A robot's shin hangs beside its knee, and this part joins the shin's tube to the knee pulley. The pulley's end face is the datum. It has a 23 mm pilot, 1.8 mm high, six M3 screws on a 28.8 mm circle starting at 30°, which reach 5.5 mm past the face, and a sliding hole for a 3 mm dowel 14.4 mm from the axis on the side away from the foot. The carbon-fibre tube is 20 mm across. It points at the foot, square to the knee axis, with its centre line 12 mm outside the face and its end 16 mm from the axis. The peak is 32 N m about the knee, together with 308 N along the shin acting 34 mm to the side of the tube. Everything on the pulley's side of the face belongs to the fixed knee. The need is 8 a year.

Two round interfaces meet at right angles here, so I mill one block of 6061-T6: a 38 mm disc for the pulley, running into a round nose for the tube.

The disc has a 23 mm recess for the pilot, six M3 threads 6.3 mm deep and a tight dowel hole. A 16 mm bore through it saves weight. It is 24.5 mm thick, enough to enclose the tube's bore.

The tube is bonded in a 20.2 mm bore, 26 mm long, which leaves a 0.1 mm bond line. The nose is 23.6 mm outside, so its wall is 1.7 mm. At its root, 22 mm from the axis, the two loads bend it with about 30 and 10.5 N m, together 32 N m. On 598 mm³ that is 53 MPa without counting the tube inside, so 6061 is strong enough.

The disc is cut from both faces. The block is then stood up for the nose and bore.

The model, in OpenSCAD:

```openscad
// Shin socket. z runs outward along the knee axis, with the pulley's end face at z = 22; x points to the foot.

$fn = 96;
eps = 0.01;

HIP_HALF = 70;  // less DRIVE_LENGTH, this is the height of the pulley's end face
PITCH = 0.5;  // M3
LEAD_IN = 0.3;
BOND = 0.1;  // bond line
DOWEL = 3;
DOWEL_TIGHT = 2.99;
DRIVE_LENGTH = 48;
PILOT_D = 23;
HUB_CIRCLE = 14.4;
HUB_ANGLES = [30, 90, 150, 210, 270, 330];
HUB_FACE = HIP_HALF - DRIVE_LENGTH;
SHIN_D = 20;
SHIN_OFFSET = 34;
SOCKET_D = 24;
SOCKET_DISC = 38;
SHIN_X = [16, 288];
SOCKET_END = 42;

top = SHIN_OFFSET + SOCKET_D / 2 + 0.5;
neck = SOCKET_DISC / 2 + 3;

// A cylinder between two heights.
module disc(d, z0, z1) {
    translate([0, 0, z0]) cylinder(d = d, h = z1 - z0);
}

// A blind thread upward from the face at z, with its core hole beyond.
module tapped(size, z, depth) {
    disc(size, z - eps, z + depth);
    disc(size - PITCH, z - eps, z + depth + 2 * PITCH);
}

// A blind dowel hole upward from the face at z, with its drilled hole beyond.
module reamed(d, z, depth) {
    disc(d, z - eps, z + depth);
    disc(DOWEL - 0.2, z - eps, z + depth + 0.6);
}

// Chamfers the rim of a hole in the face at z.
module lead_in(d, z, size = LEAD_IN) {
    translate([0, 0, z - eps])
        cylinder(d1 = d + 2 * (size + eps), d2 = d - 2 * eps, h = size + 2 * eps);
}

// The interface to the pulley: pilot recess, six M3 threads and a dowel hole, sunk from the face at z.
module output_face(z) {
    disc(PILOT_D, z - eps, z + 2);
    for (a = HUB_ANGLES)
        rotate([0, 0, a]) translate([HUB_CIRCLE, 0, 0]) tapped(3, z, 6.3);
    translate([HUB_CIRCLE, 0, 0]) reamed(DOWEL_TIGHT, z, 4.5);
}

module outline() {
    offset(r = -5.5) offset(delta = 5.5) {
        circle(d = SOCKET_DISC);
        translate([0, -(SOCKET_D + 1) / 2]) square([neck, SOCKET_D + 1]);
    }
}

// Places its children on the shin's axis, with their z along x.
module along_shin() {
    translate([0, 0, SHIN_OFFSET]) rotate([90, 0, 90]) children();
}

difference() {
    union() {
        translate([0, 0, HUB_FACE]) linear_extrude(top - HUB_FACE) outline();
        along_shin() disc(SOCKET_D - 0.4, neck - 0.5, SOCKET_END);
    }
    rotate([0, 0, 180]) output_face(HUB_FACE);
    disc(16, HUB_FACE - eps, top + eps);
    lead_in(PILOT_D, HUB_FACE);
    along_shin() disc(SHIN_D + 2 * BOND, SHIN_X[0], SOCKET_END + eps);
}
```
